We need 150 nuts a year that turn an M6 × 1 stainless screw's rotation into a forward push of up to 85 N on a small stage, running greased indoors at 10 mm/s. The nut slides in a channel 11.2 mm wide, with its roof 5.8 mm above the screw's axis and its floor 6.5 mm below; the channel runs from a front wall, which the nut pushes and whose inner corners have 1.7 mm radius, 38.5 mm rearward to an open end. If the stage is blocked, the nut travels 30 mm rearward alone and must stay guided and threaded, and in normal running its rear end must meet a fixed rubber buffer, 58 mm behind the front wall at mid-travel, after 16 mm of rearward travel.

Acetal runs quietly on stainless steel, and a square block milled from plate needs no tool. The buffer sets the length: 58 − 16 = 42 mm.

Only the front 15 mm is threaded. That end pushes the wall, and it is the end still in the channel after 30 mm alone, with 8.5 mm guided. Fifteen turns give about 136 mm² of thread face, so 85 N presses with 0.6 MPa. The other 27 mm is bored to 6.6 mm, clear of the screw; a full-length thread would only add drag and a long tapping job.

The section is 11 × 11 mm, with 0.1 mm free on each side, so the channel stops it turning. The upright corners are rounded to 2 mm, more than the channel's 1.7 mm, so the front end bears flat on the wall instead of riding on the corners.

The part in CadQuery (millimetres):

```python
"""Y nut. Its thread is at the front, the end that stays in the channel when it has gone the whole stroke alone; the long tail meets the rear buffer.
The origin lies on the screw's axis at the nut's front end; +z points rearward, and +y points up in the product."""

import cadquery as cq

SCREW_D = 6
Y_NUT_SIDE, Y_NUT_L, Y_NUT_THREAD_L, Y_NUT_BORE, Y_NUT_R = 11, 42, 15, 6.6, 2

result = (
    cq.Workplane("XY")
    .box(Y_NUT_SIDE, Y_NUT_SIDE, Y_NUT_L, centered=(True, True, False))
    .edges("|Y")
    .fillet(Y_NUT_R)
    .faces(">Z")
    .workplane(origin=(0, 0, Y_NUT_L))
    .cboreHole(SCREW_D, Y_NUT_BORE, Y_NUT_L - Y_NUT_THREAD_L)
)
```
